On a toy's hollow wheel, the side toward the body must be closed, and the rubber band round the wheel must be kept from being pulled off by a child with up to 90 N. Measure outward from the wheel's inner face. The band's edge lies at 2.3 mm, on a seat 45 mm across, and its tread is about 48 mm across.

The wheel's ABS rim starts at the same 2.3 mm and has a bore of 42.0 mm, which narrows very slightly inward. A hub about 6.5 mm across passes through the middle and stands 3.2 mm out toward the body. The body's wall leans, and comes within 0.7 mm of the inner face at the wheel's rear edge; nothing may touch it or the floor. The wheel is never taken apart again. The need is 200,000 a year.

Glue suits a joint that is never opened, and ABS bonds well to the ABS wheel, so this is an injection-moulded ABS disc with a spigot.

The spigot is 41.9 mm across and 3 mm long, which leaves about 0.06 mm a side for the glue. Its bonded face is about π × 41.9 × 2.6 = 340 mm². A pull of 90 N therefore averages only 0.26 MPa on the glue; a pull at one spot peels harder and has to be tested. The tip is chamfered to find the bore.

The rim is 47.6 mm across and 2.3 mm thick. It stands 1.3 mm above the band's seat, enough to hold the edge, and stays below the tread so that it does not run on the floor. The outer corner has a 0.5 mm chamfer. Inside the spigot the plate is 1.5 mm. The middle hole is 6.8 mm and clears the hub, so only the spigot centres the disc.

CAD program (CadQuery, mm):

```python
"""Wheel disc."""

import cadquery as cq

TYRE_FROM = 2.3
WHEEL_FACE = [(23.8, 9), (23.7, 15), (23, 17.4), (21, 18.8), (11.3, 21.2), (10.8, 23.2), (5, 24.2), (0, 24.4)]  # (r, from the inner face)
WHEEL_ROOM = [(21, TYRE_FROM), (20.8, 15.6), (19.8, 17), (9.4, 19.6), (9, 21.5), (0, 22.4)]
HUB_D = 7


def revolved(profile):
    """A profile of (r, z) revolved about z."""
    return cq.Workplane("XZ").polyline(profile).close().revolve(360, (0, 0), (0, 1))


def make_wheel_disc():
    """It closes the wheel's inner side and keeps the tyre on its seat."""
    hole, spigot, rim = HUB_D / 2 - 0.1, WHEEL_ROOM[0][0] - 0.06, WHEEL_FACE[0][0]
    return revolved([(hole, 0), (rim - 0.5, 0), (rim, 0.5), (rim, TYRE_FROM), (spigot, TYRE_FROM), (spigot - 0.04, TYRE_FROM + 2.6), (spigot - 0.4, TYRE_FROM + 3),
                     (spigot - 1.4, TYRE_FROM + 3), (spigot - 1.5, 1.5), (hole, 1.5)])


result = make_wheel_disc()
```
